- What it does: joins the upper frame of a manned multicopter lengthwise on the left, and carries a front rotor on its nose.
- Datum: y = 0 at the seat, rearward positive.
- Below, welded: 30 mm square uprights at y = -695, -400, 420 and 1240; a 68 mm motor plate at -1130.
- On top, welded: 30 mm wide cross tubes at -400, 420 and 1240.
- Bracing rods with M4 screws: inner face at -1160, outer face at -1140.
- Motor leads, three of 5.5 mm, enter the inner face behind the motor and leave downward just behind the upright at -400.
- Cloth walls, riveted (4.8 mm) along both faces; a battery bracket, riveted on top at 300 and 350.
- Seat cloth: two M4 rivet nuts, for 6 mm holes, in the inner face at 30 and 130.
- Load: 186 N upward at the motor.
- Two needed yearly; dry hall.

The nose is a cantilever from the front upright: 186 N × 435 mm = 81 N m. In 6061-T6 tube, 40 high, 30 wide and 2 mm thick, that is about 28 MPa. One straight length of 2,435 mm runs from 50 mm ahead of the motor to flush with the last cross tube, so there is no splice.

The leads travel inside. They enter through a 20 mm hole at y = -1055 and drop out of the lower wall at -355. That hole weakens the lower wall, so the bending there is still to be tested.

The two rod screws are 20 mm apart along the rail, so they pass each other. Each has an 8.2 mm hole on the rod's side for a crush sleeve, and 4.5 mm opposite. Rivet holes are 4.9 mm. Where cloth is riveted to both faces, one drilling goes through both walls.

CAD program (build123d, mm):

```python
"""Left upper rail."""

from typing import NamedTuple
from build123d import *

TUBE_W, TUBE_H, TUBE_R = 30, 40, 2
WALL = 2
RAIL_TIP = -1180
FRONT_Y, BEAM_PITCH = -400, 820
MID_Y, REAR_Y = FRONT_Y + BEAM_PITCH, FRONT_Y + 2 * BEAM_PITCH
LOW_RAIL_Z, LEVEL = 360, 270
TOP_RAIL_Z = LOW_RAIL_Z + LEVEL
BOX_FRONT = 245
SCREW_HOLE = 4.5
RIVET_HOLE = 4.9
TIE_HOLE = 4.8
NUT_HOLE = 6
ROD_SLEEVE_D = 8
SLEEVE_PLAY = 0.2
ROD_STAGGER = 20
CROSS_ROD_Y = RAIL_TIP + ROD_STAGGER
MOTOR_INSET = 50
NOSE_Y = RAIL_TIP + MOTOR_INSET
LEAD_HOLE = 20
LEAD_ENTRY = 75  # from the motor's axis
RAIL_EXIT_Y = -355
LEAD_TIE_YS = (600, 750, 900)
RAIL_TIE_YS = (-300, -200)
BAY_RIVETS = (-345, -115, 115, 345)
NOSE_RIVET_YS = (-675, -550, -440)
BAY_YS = (FRONT_Y + BEAM_PITCH / 2, MID_Y + BEAM_PITCH / 2)
BOX_REAR = MID_Y - TUBE_W / 2
BOX_Y = (BOX_FRONT + BOX_REAR) / 2
BRACKET_RIVET_Y = 25
SIDE_RAIL_SCREWS = (30, 130)
SWITCH_RIVET_YS = (-280, -170)
SWITCH_RIVET_Z = TOP_RAIL_Z + 8
X, Y, Z = Vector(1, 0, 0), Vector(0, 1, 0), Vector(0, 0, 1)
SIDES = (1, -1)


def square_to(way, axis):
    """The unit vector across axis that lies nearest to way."""
    axis = axis.normalized()
    return (way - axis * way.dot(axis)).normalized()


def facing(origin, z, x=None):
    """A place whose z axis points along z."""
    z = Vector(z).normalized()
    return Location(Plane(origin, square_to(x if x is not None else X if abs(z.X) < 0.9 else Y, z), z))


class Tube(NamedTuple):
    """A length of rectangular tube along one axis. holes: (point midway between the walls, face, diameter, through both walls)."""
    axis: str
    start: float
    end: float
    size: tuple
    holes: list

    def drillings(self):
        """Each hole as its mouth, direction, diameter and depth."""
        for at, face, d, through in self.holes:
            across = abs(face.dot(Vector(self.size)))
            yield Vector(at) + face * across / 2, -face, d, across if through else WALL


def sleeved(at, face, sleeve_d, screw_hole):
    """A sleeve goes in at the face, and stands on the far wall."""
    return [(at, face, sleeve_d + SLEEVE_PLAY, False), (at, -face, screw_hole, False)]


def rail(side, upper):
    holes = [((0, NOSE_Y + LEAD_ENTRY, 0), -side * X, LEAD_HOLE, False), ((0, RAIL_EXIT_Y, 0), -Z if upper else Z, LEAD_HOLE, False),
             *sleeved((0, CROSS_ROD_Y, 0), -side * X, ROD_SLEEVE_D, SCREW_HOLE), *sleeved((0, CROSS_ROD_Y + ROD_STAGGER, 0), side * X, ROD_SLEEVE_D, SCREW_HOLE),
             *[((0, y, 0), X, RIVET_HOLE, True) for y in NOSE_RIVET_YS],
             *[((0, BAY_YS[0] + y, 0), side * X, RIVET_HOLE, False) for y in BAY_RIVETS],
             *[((0, BAY_YS[1] + y, 0), side * X, RIVET_HOLE, upper) for y in BAY_RIVETS]]
    if upper:
        holes += [((0, y, 0), -side * X, NUT_HOLE, False) for y in SIDE_RAIL_SCREWS]
        holes += [((0, BOX_Y + k * BRACKET_RIVET_Y, 0), Z, RIVET_HOLE, False) for k in SIDES]
        holes += [((0, y, SWITCH_RIVET_Z - TOP_RAIL_Z), X, RIVET_HOLE, False) for y in SWITCH_RIVET_YS if side < 0]
    else:
        holes += [((0, y, 0), Z, TIE_HOLE, False) for y in LEAD_TIE_YS] + [((0, y, 0), -side * X, TIE_HOLE, False) for y in RAIL_TIE_YS]
    return Tube("Y", RAIL_TIP, REAR_Y + TUBE_W / 2, (TUBE_W, 0, TUBE_H), holes)


tube = rail(1, True)
extra = 0

plane = {"X": Plane.YZ, "Y": Plane.ZX, "Z": Plane.XY}[tube.axis]
width, height = (abs(Vector(tube.size).dot(way)) for way in (plane.x_dir, plane.y_dir))
with BuildPart() as piece:
    with BuildSketch(plane.offset(tube.start - extra)):
        RectangleRounded(width, height, TUBE_R)
        Rectangle(width - 2 * WALL, height - 2 * WALL, mode=Mode.SUBTRACT)
    extrude(amount=tube.end - tube.start + 2 * extra)
    for mouth, way, d, depth in tube.drillings():
        with Locations(facing(mouth, -way)):
            Hole(d / 2, depth)

result = piece.part
```
